Inside a patrol robot's tower, two upright aluminium tubes, 25 mm square, 569 mm tall and 200 mm between centres, need a brace across their front faces that also carries about 3 kg of electronics. Heights are from the tubes' feet, and all hole patterns are centred between the tubes. Behind: computer, M4, 154 × 110 mm at 102; fuse block, M4, 144 mm apart at 203; lamp board, M3, 101 × 71 mm at 322; network switch, M4, 154 mm apart at 447. In front: lidar shelf, M5, 90 × 50 mm at 206; position receiver, M4, 114 mm apart at 297; router, M4, 134 mm apart at 392. Bundles of cables cross from front to rear at 252 and 499. Someone may push the head sideways with 200 N, as high as 1,010 mm. 60 a year.

One flat plate can be both brace and mounting board. Welded to both tubes, it works as a shear web against the sideways push, where loose brackets would add little. I cut it by laser from 6 mm 5052 aluminium, which welds to the tubes, and powder-coat it after welding.

The thickness comes from the threads. With 6 mm, every unit screws straight into the plate, with one and a half diameters of thread for M4 and one for the M5 screws, which end 1 mm short, so no nuts have to be held between the tubes. The laser only marks the screw holes' centres, as the 2.5 mm core hole for M3 is less than half the plate's thickness, too small to cut cleanly. The holes are drilled 2.5, 3.3 and 4.2 mm for M3, M4 and M5, and tapped in a jig.

The plate is 210 mm wide. Each long edge stops 7.5 mm short of the tube's outer side, which leaves a step for the weld. It is 500 mm high, enough for all the units. Two slots of 70 × 26 mm let the cables through, clear of the screws.

The part in CadQuery (millimetres):

```python
"""Equipment panel. Braces the front posts and carries the tower's electronics on both faces.

y is the height above the ground, and the tubes' feet are at y = 593. The face at z = 0 lies against the tubes, and z points forward.
"""

import cadquery as cq

SIDES = (1, -1)
POST_X = 100
PANEL_T = 6
PANEL_Z = (620, 1120)
PANEL_SLOTS = (845, 1092)
SHELF_Z = 744
LAMP_BOARD = (110, 80)
BOARD_INSET = 4.5
PANEL_UNITS = {"Computer": (140, 130, 52, 10), "Network switch": (140, 76, 30, 12), "Router": (120, 84, 28, 3), "Position receiver": (100, 66, 26, 3), "Fuse block": (130, 50, 30, 8)}
EAR = 14


def square_of(x, y):
    return [(s * x / 2, t * y / 2) for s, t in ((1, 1), (-1, 1), (-1, -1), (1, -1))]


SHELF_SCREWS = [(s * 45, SHELF_Z + z) for s in SIDES for z in (30, 80)]
UNIT_SEATS = {
    "Fuse block": 796,
    "Computer": 695,
    "Network switch": 1040,
    "Router": 985,
    "Position receiver": 890}
LAMP_BOARD_SEAT = 915


def unit_holes(name):
    length, width, _, _ = PANEL_UNITS[name]
    return square_of(length + EAR, width - 20) if width > 90 else [(s * (length + EAR) / 2, 0) for s in SIDES]


def board_holes(size):
    return square_of(size[0] - 2 * BOARD_INSET, size[1] - 2 * BOARD_INSET)


def spots(height, points):
    """Where points of a piece lie on the panel once it is in its place."""
    return [(x, height + y) for x, y in points]


unit_screws = [p for name in PANEL_UNITS for p in spots(UNIT_SEATS[name], unit_holes(name))]

result = (
    cq.Workplane("XY")
    .center(0, sum(PANEL_Z) / 2)
    .rect(2 * (POST_X + 5), PANEL_Z[1] - PANEL_Z[0])
    .extrude(PANEL_T)
    .edges("|Z")
    .fillet(4)
    .faces(">Z")
    .workplane(origin=(0, 0, 0))
    .pushPoints(unit_screws)
    .hole(4)
    .pushPoints(spots(LAMP_BOARD_SEAT, board_holes(LAMP_BOARD)))
    .hole(3)
    .pushPoints(SHELF_SCREWS)
    .hole(5)
    .pushPoints([(0, z) for z in PANEL_SLOTS])
    .slot2D(70, 26)
    .cutThruAll()
)
```
